When a jack is tipped back by its pump handle, the handle must not sink. A removable piece props the pump's plunger in its raised position.

1. The plunger is 13.93 mm in diameter.
2. Below, it leaves a barrel whose flat top runs from 16.5 to 26 mm across. Above, it enters a link 28 mm across. With the handle fully up, 49 mm of plunger shows between them. A 10 mm pin crosses the link from side to side, 17 mm above its lower end, and its ends stand out 3 mm. The tank is 20 mm in front of the plunger's axis; the space behind is free.
3. Tipping the jack presses the piece end to end with up to 3 kN.
4. It goes on and comes off sideways by hand, with less than 50 N, and stays on over bumps.
5. It hangs from a chain of 2 mm wire, which must not get between the bearing ends.
6. Rain and dust. 1,500 a year.

A sprung channel can both grip the plunger and act as a strut. I cut the blank from 1 mm spring steel, form it with 4 mm inside radii, so that it doesn't crack, and zinc plate it. Hardened steel takes up hydrogen in the plating bath and can crack later, so the clips are baked overnight at about 200 °C, starting within four hours of plating.

It is 46 mm long, so it slips into the 49 mm space with the handle up. The legs lean in by 6 degrees to a 13 mm mouth, which has to spring open 0.9 mm to pass the plunger. Flared lips lead it on. I estimate a 20 N push, to be tried.

Some 72 mm² of section carries 3 kN at about 42 MPa. Only about a third of the edge meets the barrel, so the stress there is some three times that.

A tab 8 mm wide carries on from the back, behind the link. Its 4 mm hole takes the chain clear of the ends. The clip must go on from behind the jack, where its lips stay 6 mm clear of the tank. Put on from the side, the 13 mm tab can stand under the end of the link's pin, which is only 12 mm above the link's lower end, and be crushed.

CAD program (CadQuery, mm):

```python
"""Transport clip. A sprung channel that snaps round the raised plunger, between barrel and link. Its tab stands behind the link, and keeps the chain off its ends. It is drawn lying on its back: +Y is up in use."""

import math

import cadquery as cq

CLIP_T, CLIP_W, CLIP_L, CLIP_TAB_W, CLIP_TAB, CLIP_HOLE_D, CLIP_HOLE_Z = 1, 19, 46, 8, 13, 4, 5
CLIP_R, CLIP_LEAN, CLIP_LEG, CLIP_FLARE, CLIP_LIP = 4, 6, 18.5, 36, 2.5  # its mouth is 13 wide, and passes the plunger with 20 N


def step(point, heading, ahead, right):
    """The point moved ahead along a heading in degrees, and to the right of it."""
    c, s = math.cos(math.radians(heading)), math.sin(math.radians(heading))
    return (point[0] + ahead * c + right * s, point[1] + ahead * s - right * c)


corner = CLIP_R + CLIP_T / 2
outer = CLIP_R + CLIP_T
leg = 90 + CLIP_LEAN  # headings of the leg and the lip
lip = leg - CLIP_FLARE
bend = (CLIP_W / 2 - outer, outer)  # centres of the two arcs
mouth = step(bend, leg, CLIP_LEG, 2 * corner)

clip = (
    cq.Workplane("XZ")
    .moveTo(0, 0)
    .lineTo(bend[0], 0)
    .threePointArc(step(bend, leg / 2, 0, outer), step(bend, leg, 0, outer))
    .lineTo(*step(mouth, leg, 0, -CLIP_R))
    .threePointArc(step(mouth, (leg + lip) / 2, 0, -CLIP_R), step(mouth, lip, 0, -CLIP_R))
    .lineTo(*step(mouth, lip, CLIP_LIP, -CLIP_R))
    .lineTo(*step(mouth, lip, CLIP_LIP, -outer))
    .lineTo(*step(mouth, lip, 0, -outer))
    .threePointArc(step(mouth, (leg + lip) / 2, 0, -outer), step(mouth, leg, 0, -outer))
    .lineTo(*step(bend, leg, 0, CLIP_R))
    .threePointArc(step(bend, leg / 2, 0, CLIP_R), (bend[0], CLIP_T))
    .lineTo(0, CLIP_T)
    .close()
    .extrude(CLIP_L)
    .mirror("YZ", union=True)
)

tab = (
    cq.Workplane("XY")
    .box(CLIP_TAB_W, CLIP_TAB, CLIP_T, centered=(True, False, False))
    .edges("|Z and >Y")
    .fillet(2)
    .faces(">Z")
    .workplane(origin=(0, CLIP_TAB - CLIP_HOLE_Z, 0))
    .hole(CLIP_HOLE_D)
)

result = clip.union(tab)
```
